- Task: keep a carton from lifting off its two supports in a drone's parcel bay while the hinged cover above is shut.
- Carton: 390 x 306 mm on top, 5 kg, cardboard. Its top is the datum.
- Supports: a lip under each long side, reaching 20 mm in. Measured from the carton's middle, the starboard one runs from 5 to 151 mm aft, the port one from 25 to 171 mm forward.
- Cover: its inner face slopes down toward the tail. Over the pad's place it lies about 109 mm above the carton at the front, 99 in the middle and 85 at the back, 110 mm further on.
- The pad travels with the cover, which swings up from a hinge at the tail.
- Each drone has two pads, 50 mm to either side of the carton's centre line, midway along the carton.
- It must take up small differences in carton height and not dent the card.
- Range: -25 to +35 °C, dry.
- 120 a year.

Something soft has to fill a wedge-shaped gap and still press. Foam does both and weighs little.

I cut the pad as a flat profile from 20 mm sheet. Its upper edge is an arc through the three heights of the cover, where it is bonded, and its lower edge is straight and level. The shape needs no tool, and another carton height only changes the cutting file.

The lower edge reaches 8 mm below the carton's top, so shutting the cover squeezes the foam by that much, about a thirteenth of its height in the middle. A carton a few millimetres low is still held. The foot is 90 mm long against 110 at the cover, with both ends sloped inward. The force from the squeeze depends on the foam's grade and has to be tried, cold as well as warm. The same trial shows whether foam 107 mm tall and 20 thick bows sideways; a thicker sheet would stop that.

The pads stand over the carton's middle, so that a carton that goes light in a gust is pressed onto both supports. The line between the rear ends of the two supports crosses the centre line 69 mm aft of the middle. Pads 80 mm aft, under the lower part of the cover, would need less foam, but their push would fall 11 mm outside that line and tip the carton's front up.

CAD program (CadQuery, mm):

```python
"""Hold-down pad. Foam under the cowl that presses the parcel onto its supports.
Drawn flat: x runs toward the tail, y is up and z is the sheet's thickness. The carton's top lies at y = 501, its middle at x = 10."""

import cadquery as cq

PARCEL = (390, 306, 215)
PARCEL_Z = 286
PRESSER_X, PRESSER_L, PRESSER_T, PRESSER_SQUEEZE = 10, 110, 20, 8  # over the carton's middle; more than 69 aft of it they would tip its front up
ROOF_HEIGHTS = (609.691, 600.137, 585.803)  # inside of the cowl, from front to tail

xs = [PRESSER_X + k * PRESSER_L / 2 for k in (-1, 0, 1)]
roof = list(zip(xs, ROOF_HEIGHTS))
foot = PARCEL_Z + PARCEL[2] - PRESSER_SQUEEZE

result = (
    cq.Workplane("XY")
    .moveTo(*roof[0])
    .threePointArc(roof[1], roof[2])
    .lineTo(xs[2] - 10, foot)
    .lineTo(xs[0] + 10, foot)
    .close()
    .extrude(PRESSER_T)
)
```
